A drone's spray tank: 12 litres, filled to 10, slung under the body.

- Datum: its top, under the body's centre; y rearward, z up.
- Hangs from four welded bosses (12 mm holes) at (±112, ±88). Load 310 N at 2.5 g.
- Filler neck, 92 hole: top, (0, 220), behind the body.
- Breather, 16 hole: top, (0, 130).
- Front wall at y −135: manifold bosses, 12 holes, x ±24, z −62; jet, 16 hole, x −10, z −120.
- Floor at z −165: sump neck, 54 hole, (0, 26); pump bosses, 12 holes, x −45 and 0, y −18 and −82; drain cock, 14 hole, (−48, 54); level switch, 16 hole, (48, 54).
- Room: x ±160, y to 300. Two folded arms hang from (±165, 210).
- Must drain nearly dry. Farm chemicals, sunlight.
- 250 a year.

At 250 a year a hollow body of this size suits rotational moulding, whose tool is cheap. HDPE resists the chemicals, and the fittings can be welded to it. Plain HDPE turns brittle in sunlight, so the powder is a black, UV-stabilised grade. The wall is 3 mm, with 10 mm rounded edges so that the powder fills them evenly.

The plan is 276 mm wide at the front. Behind y 111 it narrows to a 62 mm radius round the filler, which keeps it between the hanging arms.

To drain, the floor has a flat keel about 125 mm wide, from y −97 to 67. Everything beyond it slopes towards it at 30°. Sump, cock, switch and pump all need a flat seat, so they share the keel. The slopes also make the rear shallow, which keeps most of the liquid near the middle of the aircraft.

The top stays flat for the bosses. The four carry about 78 N each on average. All openings are cut after moulding.

The part in CadQuery (millimetres):

```python
"""Tank."""

import math
import cadquery as cq


def sin(degrees):
    return math.sin(math.radians(degrees))


def cos(degrees):
    return math.cos(math.radians(degrees))


def tan(degrees):
    return math.tan(math.radians(degrees))


def quad(x, y):
    return [(x, y), (-x, y), (-x, -y), (x, -y)]


LEG_Y = 88
GROMMET_D = 16
TANK_W, TANK_FRONT, TANK_H, TANK_WALL, TANK_ROUND = 276, -135, 165, 3, 10
FILLER_Y, TANK_NOSE_R, TANK_NOSE_ANGLE = 220, 62, 31
KEEL_W, KEEL_FRONT, KEEL_BACK, KEEL_SLOPE = 130, -100, 70, 30
TANK_NUTS = quad(112, LEG_Y)
BOSS_HOLE = 12
FILLER_THREAD = 92
SUMP_Y = 26
SUMP_HOLE = 54
PUMP_NUTS = [(x, y) for x in (-45, 0) for y in (-18, -82)]
MANIFOLD_Z, MANIFOLD_NUTS = -62, 24
COCK = (-48, 54)
JET = (-10, -120)
BREATHER_Y = 130
LEVEL_SWITCH = (-COCK[0], COCK[1])  # in the floor, across the sump from the cock


def tank_core():
    """The tank's form, smaller by TANK_ROUND all round."""
    side, apex = TANK_W / 2, FILLER_Y + TANK_NOSE_R / sin(TANK_NOSE_ANGLE)
    shoulder = apex - side / tan(TANK_NOSE_ANGLE)
    core = (
        cq.Workplane("XY", origin=(0, 0, -TANK_ROUND))
        .polyline([(side, TANK_FRONT), (side, shoulder), (0, apex), (-side, shoulder), (-side, TANK_FRONT)])
        .close()
        .offset2D(-TANK_ROUND, "intersection")
        .extrude(2 * TANK_ROUND - TANK_H)
        .edges("|Z")
        .edges(">Y")
        .fillet(TANK_NOSE_R - TANK_ROUND)
    )
    lean, drop = sin(KEEL_SLOPE), -cos(KEEL_SLOPE)
    for x, y, normal in (
        (KEEL_W / 2, 0, (lean, 0, drop)),
        (-KEEL_W / 2, 0, (-lean, 0, drop)),
        (0, KEEL_FRONT, (0, -lean, drop)),
        (0, KEEL_BACK, (0, lean, drop)),
    ):
        slope = cq.Plane(origin=(x, y, -TANK_H), normal=normal)
        core = core.cut(
            cq.Workplane(slope).workplane(offset=-TANK_ROUND).rect(4 * TANK_W, 4 * TANK_W).extrude(2 * TANK_H)
        )
    return core


core = tank_core()


def tank_form(inset):
    return core.union(core.shell(TANK_ROUND - inset))


top_holes = (
    cq.Workplane("XY")
    .pushPoints(TANK_NUTS)
    .circle(BOSS_HOLE / 2)
    .pushPoints([(0, FILLER_Y)])
    .circle(FILLER_THREAD / 2)
    .pushPoints([(0, BREATHER_Y)])
    .circle(GROMMET_D / 2)
    .extrude(-(TANK_WALL + 1))
)
floor_holes = (
    cq.Workplane("XY", origin=(0, 0, -TANK_H))
    .pushPoints(PUMP_NUTS)
    .circle(BOSS_HOLE / 2)
    .pushPoints([(0, SUMP_Y)])
    .circle(SUMP_HOLE / 2)
    .pushPoints([LEVEL_SWITCH])
    .circle(GROMMET_D / 2)
    .pushPoints([COCK])
    .circle(BOSS_HOLE / 2 + 1)
    .extrude(TANK_WALL + 1)
)
front_holes = (
    cq.Workplane("XZ", origin=(0, TANK_FRONT, 0))
    .pushPoints([(-MANIFOLD_NUTS, MANIFOLD_Z), (MANIFOLD_NUTS, MANIFOLD_Z)])
    .circle(BOSS_HOLE / 2)
    .pushPoints([JET])
    .circle(GROMMET_D / 2)
    .extrude(-(TANK_WALL + 1))
)

tank = tank_form(0).cut(tank_form(TANK_WALL))
result = tank.cut(top_holes).cut(floor_holes).cut(front_holes)
```
